- 1,500 a year, for a robot's sprue gripper: this part holds both jaws and is their air cylinder.
- All positions are from the point midway between the pivots, x across and y to the rear.
- It bolts to a plate by an M5 screw at (0, 2.5) and two M4 screws at (±6, 34).
- Tube fittings are M5, at the left side or the rear. The side fitting has a round 8 mm body. A flush M5 x 5 screw shuts the unused rear port.
- Two 8 mm thick jaws turn on 3 x 15 mm coiled pins at x = ±10.25. They rest open on faces from (±8.1, 5) to (±9.2, 9), and stop after 17° on faces raked back 25° from (0, -1.9).
- Two opposed pistons seal in a 12 mm bore along x at y = 16.5, fed between them at 8 bar. Jaw tails reach their outer ends.
- A 6.1 mm spring crosses at y = -6.4.
- Limits: 17 mm thick, 30 mm wide. Paint is barred.

The block ends 9.5 mm behind the M4 screws, at y = 43.5 mm. It is milled from flat 6061-T6 bar and anodised black, since 1,500 a year would not repay a casting tool.

Thickness is 15 mm, the bore plus two 1.5 mm walls. The jaws share an 8.15 mm slot round a solid core. The core gives both stops and carries the 6 mm hole for the M5 screw.

The side port sits at y = 28, between the bore and the M4 holes. Its 8.2 mm counterbore sinks the round fitting 4.5 mm, and its rim leaves 0.95 mm to the bore's mouth. The thread clears the nearest screw hole by 6 - 2.5 - 2.15 = 1.35 mm. The rear port is threaded 6.5 mm deep so that the plug goes in flush. A 2 mm drilling runs from the rear port to the middle of the bore, and another from the side port meets it.

The part in build123d (millimetres):

```python
"""Long body."""

from math import radians, tan
from build123d import *

BODY_W = 28.5
BODY_T = 15
NOSE = 11  # pivots to the front face
LONG_REAR = 43.5
EDGE = 0.3  # edge break
HOLE_EDGE = 0.15
PIVOT_PITCH = 20.5
PIN_HOLE_D = 3  # H12, for an ISO 8748 coiled pin
CENTRE_HOLE_D = 6  # passes an M5 mounting screw
CENTRE_HOLE_Y = 2.5
MOUNT_D = 4.3  # passes an M4 mounting screw
LONG_MOUNT_PITCH = 12
LONG_MOUNT_Y = LONG_REAR - 9.5
BORE_D = 12  # H7 from flank to flank, so that it guides a piston's whole skirt over the whole stroke
BORE_Y = 16.5
MOUTH_D = 12.6  # lead-in for the seal at the flank
BORE_LEAD_ANGLE = 60
LEAD_D = 10  # a relief keeps the seal off the slot's edges on its way in, and ends in a cone at the slot's floor
LEAD_SHIFT = 1.8  # toward the slot
LEAD_DEPTH = 3.65  # leaves 0.5 of unbroken bore beyond the seal at full stroke
SLOT_W = 8.15
CORE_FRONT = 1.9  # pivots to the point of the slot's floor in the nose
CORE_RAKE = 25
CORE_HALF_W = 6.8  # to the slot's floor in the flank, at the pivots
CORE_FLARE = 15
CORE_R = 2.5
PORT_D = 5
PORT_PITCH = 0.8
PORT_CORE_D = PORT_D - PORT_PITCH
PORT_THREAD = 5
PLUGGED_THREAD = 6.5  # in a rear port that takes the plug
TAP_ROOM = 1.5  # core hole beyond the thread
PORT_SEAT_D = 8.2
FLANK_PORT_Y = LONG_REAR - 15.5
FLANK_SEAT_DEPTH = 4.5  # sinks a push-in fitting with a round body of 8 and a hexagon socket
AIRWAY_D = 2
RAKE_SLOPE, FLARE_SLOPE = tan(radians(CORE_RAKE)), tan(radians(CORE_FLARE))
ON_BASE = (Align.CENTER, Align.CENTER, Align.MIN)


def core_flank(y):
    """The point of the slot's floor in the right flank, so far behind the pivots."""
    return Vector(CORE_HALF_W + y * FLARE_SLOPE, y)


CORE_CORNER = core_flank((CORE_HALF_W * RAKE_SLOPE - CORE_FRONT) / (1 - RAKE_SLOPE * FLARE_SLOPE))  # where its front meets its flank
LONG_PORT = Plane((0, LONG_REAR, 0), z_dir=(0, 1, 0))
FLANK_PORT = Plane((FLANK_SEAT_DEPTH - BODY_W / 2, FLANK_PORT_Y, 0), z_dir=(-1, 0, 0))


def cylinder_block(rear, mount_pitch, mount_y, mount_edge=HOLE_EDGE):
    """The block with its jaw slot, cross bore, pin and mounting holes."""
    with BuildPart() as block:
        with BuildSketch():
            with Locations((0, -NOSE)):
                Rectangle(BODY_W, NOSE + rear, align=(Align.CENTER, Align.MIN))
        extrude(amount=BODY_T / 2, both=True)
        chamfer(block.edges().filter_by(Plane.XY), EDGE)

        # The jaw slot runs round a wedge-shaped core, which stops each jaw both ways, and out into the bore
        with BuildSketch() as slot:
            with Locations((0, -NOSE)):
                Rectangle(BODY_W, NOSE + BORE_Y, align=(Align.CENTER, Align.MIN))
            right = [(p.X, p.Y) for p in (CORE_CORNER, core_flank(BORE_Y))]
            Polygon((0, -CORE_FRONT), *right, *[(-x, y) for x, y in reversed(right)], align=None, mode=Mode.SUBTRACT)
            fillet(slot.vertices().filter_by_position(Axis.Y, -NOSE / 2, BORE_Y / 2), CORE_R)
        extrude(amount=SLOT_W / 2, both=True, mode=Mode.SUBTRACT)

        for side in (1, -1):
            with Locations(Plane((side * BODY_W / 2, BORE_Y, 0), z_dir=(side, 0, 0))):
                CounterSinkHole(BORE_D / 2, MOUTH_D / 2, counter_sink_angle=BORE_LEAD_ANGLE)
            with Locations(Plane((side * (BODY_W / 2 - LEAD_DEPTH), BORE_Y - LEAD_SHIFT, 0), z_dir=(-side, 0, 0))):
                Cylinder(LEAD_D / 2, LEAD_DEPTH, align=(Align.CENTER, Align.CENTER, Align.MAX), mode=Mode.SUBTRACT)
                Cone(LEAD_D / 2, 0, LEAD_D / 2 / tan(radians(BORE_LEAD_ANGLE / 2)), align=ON_BASE, mode=Mode.SUBTRACT)
            with Locations(Rot(0, 90 - 90 * side, 0) * Pos(0, 0, BODY_T / 2)):
                with GridLocations(PIVOT_PITCH, 0, 2, 1):
                    CounterSinkHole(PIN_HOLE_D / 2, PIN_HOLE_D / 2 + HOLE_EDGE, counter_sink_angle=90)
                with Locations((-mount_pitch / 2, mount_y), (mount_pitch / 2, mount_y)):
                    CounterSinkHole(MOUNT_D / 2, MOUNT_D / 2 + mount_edge, counter_sink_angle=90)
                with Locations((0, CENTRE_HOLE_Y)):
                    CounterSinkHole(CENTRE_HOLE_D / 2, CENTRE_HOLE_D / 2 + EDGE, counter_sink_angle=90)
    return block.part


def air_port(seat, thread=PORT_THREAD, depth=None, airway=0, sunk=0):
    """The hollow of an M5 port: counterbore with a broken rim, thread, flat-bottomed core hole and the drilling beyond."""
    with BuildPart() as port:
        with BuildSketch(seat):
            Circle(PORT_D / 2)
        extrude(amount=-thread)
        with BuildSketch(seat):
            Circle(PORT_CORE_D / 2)
        extrude(amount=-(depth or thread + TAP_ROOM))
        if airway:
            with BuildSketch(seat):
                Circle(AIRWAY_D / 2)
            extrude(amount=-airway)
        if sunk:
            with Locations(seat):
                Cylinder(PORT_SEAT_D / 2, sunk, align=ON_BASE)
            with Locations(seat.offset(sunk - HOLE_EDGE)):
                Cone(PORT_SEAT_D / 2, PORT_SEAT_D / 2 + HOLE_EDGE, HOLE_EDGE, align=ON_BASE)
    return port.part


with BuildPart() as body:
    add(cylinder_block(LONG_REAR, LONG_MOUNT_PITCH, LONG_MOUNT_Y))
    add(air_port(LONG_PORT, PLUGGED_THREAD, airway=LONG_REAR - BORE_Y), mode=Mode.SUBTRACT)
    add(air_port(FLANK_PORT, airway=-FLANK_PORT.origin.X, sunk=FLANK_SEAT_DEPTH), mode=Mode.SUBTRACT)

result = body.part
```
